Design the floor of a drone's cargo box, 60 a year. It ties the two end frames together and holds two runners upright. The runners span between the frames and carry the parcel, up to 147 N on landing.

Datum: the box's middle, x across, y along (front negative), z up from the underside.

- End frames: outer faces at y = ±220. Their bottom flanges fill z = 0 to 0.8 and reach 28 inward; rivets at y = ±205, x = ±68 and ±135. Their side flanges, also 28 deep, have inner faces at x = ±165.2.
- Side panels lie against those inner faces and need support between the frames: rivets at y = 0 and ±150, z = 15.
- Runners: more rivets at x = ±68, y = ±68.3.
- Door braces: rivets at x = ±153, y = -184.2 and -156.2.
- A screwdriver must pass up at y = ±205, x = ±55 and ±81, through 8.5 mm holes in the flanges.
- The rear panel's face is at y = 218.4.

Rain may get in and must get out.

The runners carry the parcel, so the floor can be thin: 0.6 mm 5052, laser-cut, with both sides bent up on the brake. At 60 a year that needs no special tool.

The bent sides stiffen the long edges and back the side panels. They stand 331.6 mm apart outside, so their inner faces are at ±165.2 mm, flush with the frames' flanges, and the panel lies flat on both. They are 383 mm long, which leaves 0.5 mm to the flanges at each end.

Beyond them the flat floor runs on as a tongue, 322 mm wide and 434 mm long overall. It lies on the frames' bottom flanges, is riveted there, and stays 1.4 mm off the rear panel.

All rivet holes are 3.2 mm. The eight screwdriver holes are 8.5 mm like those below them, and afterwards they drain the box.

The router breaks the open edges by 0.2 mm before white powder coating, since hands reach in here.

The model, in CadQuery:

```python
"""Box floor. Here z = 0 is the floor's own underside, 0.8 above the underside of the box."""

import cadquery as cq

RIVET_HOLE = 3.2

RAIL_X = 68
BOX_W = 332
BOX_L = 440
BOX_H = 318
SKIN = 0.8
BEND_R = 1
FLANGE = 28
TRAY_SKIN, TONGUE_GAP, RIVET_Y = 0.6, 3, BOX_L / 2 - 15
HANGER_FEET = 13
DRIVER_D = 8.5
JAMB_X = BOX_W / 2 - 13
BRACE_Y = SKIN - BOX_L / 2
BRACE_RIVETS = [35, 63]
BAND_Y = [-150, 0, 150]
BAND_Z = BOX_H / 2 - 15
LOW = (True, True, False)


def channel(width, height, thickness, length, radius=BEND_R):
    """A bent channel along y, its back on the XY plane."""
    outside = (
        cq.Workplane("XY")
        .box(width, length, height, centered=LOW)
        .edges("|Y and <Z")
        .fillet(radius + thickness)
    )
    inside = (
        cq.Workplane("XY", origin=(0, 0, thickness))
        .box(width - 2 * thickness, length + 2, height, centered=LOW)
        .edges("|Y and <Z")
        .fillet(radius)
    )
    return outside.cut(inside)


HANGER_X = [s * RAIL_X + i * HANGER_FEET for s in (-1, 1) for i in (-1, 1)]
FLOOR_RIVET_X = [-135, -RAIL_X, RAIL_X, 135]
PAN_W, PAN_L, PAN_H = BOX_W - 2 * (SKIN - TRAY_SKIN), BOX_L - 2 * FLANGE - 1, FLANGE - SKIN
PAN_TONGUE = (BOX_W - 10, BOX_L - 2 * TONGUE_GAP)
PAN_RIVET_Z = BOX_H / 2 - SKIN - BAND_Z

# the roof's screws and their driver go up through the larger holes, which then drain the box
DRIVER_HOLES = [(x, s * RIVET_Y) for x in HANGER_X for s in (-1, 1)]
FLOOR_HOLES = [(x, s * RIVET_Y) for x in FLOOR_RIVET_X for s in (-1, 1)]
FLOOR_HOLES += [(i * RAIL_X, j * RIVET_Y / 3) for i in (-1, 1) for j in (-1, 1)]
FLOOR_HOLES += [(s * JAMB_X, BRACE_Y + y) for s in (-1, 1) for y in BRACE_RIVETS]

tongue = cq.Workplane("XY").box(*PAN_TONGUE, TRAY_SKIN, centered=LOW)
driver_holes = cq.Workplane("XY").pushPoints(DRIVER_HOLES).circle(DRIVER_D / 2).extrude(TRAY_SKIN)
floor_holes = cq.Workplane("XY").pushPoints(FLOOR_HOLES).circle(RIVET_HOLE / 2).extrude(TRAY_SKIN)
band_holes = (
    cq.Workplane("YZ", origin=(-BOX_W / 2, 0, 0))
    .pushPoints([(y, PAN_RIVET_Z) for y in BAND_Y])
    .circle(RIVET_HOLE / 2)
    .extrude(BOX_W)
)

result = (
    channel(PAN_W, PAN_H, TRAY_SKIN, PAN_L)
    .union(tongue)
    .cut(driver_holes)
    .cut(floor_holes)
    .cut(band_holes)
)
```
